- In a miniature guide block, balls make a half turn at each end, on both sides. This part is the inner wall of both turns at one end.
- Datum: block centre line, ball plane, steel body's flat end face.
- Ball path: 2.381 mm balls in a 2.7 mm channel, centre radius 1.8 mm about upright axes at ±7.95 mm.
- It is shut in between the steel face and a plastic cap.
- The block runs on a 12 mm wide rail, whose top lies at +2.4 mm; the part must clear it.
- The cap has 1.54 mm pegs at ±3.5 mm, and M1.6 screws pass at ±6.2 mm, all at +4.7 mm.
- The cap's open oil grooves must be covered: 1 mm wide at +4.7 mm, widening to 2.4 mm round the pegs and screws.
- Balls pass at up to 0.75 m/s, unloaded; oil, −10 to 80 °C.
- 200,000 a year.

Both inner walls must sit true to the same cap, so I join them by a bridge and make one piece. Acetal gives the balls a slippery wall and moulds well at this size.

Each wall is a half-round nose of 1 mm radius. The ball channel is cut round it, which leaves a core of 0.45 mm radius at ball height. The noses run from −1.7 to +3 mm, so plain lands remain above and below the channel.

The bridge is 0.8 mm thick and spans +3 to +6.1 mm. That covers the 2.4 mm wide parts of the oil grooves, which makes it their lid. Its 1.5 mm holes push onto the 1.54 mm pegs and set the position; the screw holes are 1.8 mm and only clear.

The whole back is flat. It lies against the steel face in use and on the parting line in the mould, and the noses draw straight out of the other half.

The part in CadQuery (millimetres):

```python
"""Return guide."""

import cadquery as cq

ROW_Y = 6.15  # centre of the loaded row
TURN_R = 1.8
PATH_D = 2.7
TURN_Y = ROW_Y + TURN_R
ROOF = 3
SCREW_Y, SCREW_Z = 6.2, 4.7
PEG_Y = 3.5
PEG_HOLE_D = 1.5
SCREW_HOLE_D = 1.8
GUIDE_T = 0.8
GUIDE_TOP, GUIDE_BOTTOM, NOSE_R = 6.1, -1.7, 1
NICK_Y, NICK_R = 1.2, 0.35  # in the edge that faces the rail


def pair(y, z=0):
    """A place in a cross-section and its mirror image."""
    return [(y, z), (-y, z)]


def turns(open_inside=False):
    """Both half turns of the ball path; open inside, they leave a mould along x."""
    axis = (TURN_Y, 0), (TURN_Y, 1)
    path = cq.Workplane("YZ").moveTo(ROW_Y, 0).circle(PATH_D / 2).revolve(180, *axis)
    if open_inside:
        path = path.union(
            cq.Workplane("YZ")
            .moveTo(ROW_Y + TURN_R / 2, 0)
            .rect(TURN_R, PATH_D)
            .revolve(180, *axis)
        )
    return path.mirror("XZ", union=True)


def guide_blank(play=0):
    """The return guide's bridge and half-round noses; with play, its recess in the cap."""
    nose_r = NOSE_R + play
    noses = (
        cq.Workplane("XY", origin=(0, 0, GUIDE_BOTTOM - play))
        .moveTo(0, TURN_Y - nose_r)
        .threePointArc((nose_r, TURN_Y), (0, TURN_Y + nose_r))
        .close()
        .extrude(ROOF - GUIDE_BOTTOM + 2 * play)
        .mirror("XZ", union=True)
    )
    bridge = (
        cq.Workplane("YZ")
        .moveTo(0, (ROOF + GUIDE_TOP) / 2)
        .rect(2 * (TURN_Y + nose_r), GUIDE_TOP - ROOF + 2 * play)
        .extrude(GUIDE_T)
    )
    return bridge.union(noses)


# The bridge is the lid of the oil grooves; only the screws and the cap's pegs pass through it
guide = (
    guide_blank()
    .cut(turns())
    .copyWorkplane(cq.Workplane("YZ", origin=(GUIDE_T, 0, 0)))
    .pushPoints(pair(SCREW_Y, SCREW_Z))
    .hole(SCREW_HOLE_D)
    .pushPoints(pair(PEG_Y, SCREW_Z))
    .hole(PEG_HOLE_D)
    .pushPoints(pair(NICK_Y, ROOF))
    .hole(2 * NICK_R)
)

result = guide
```
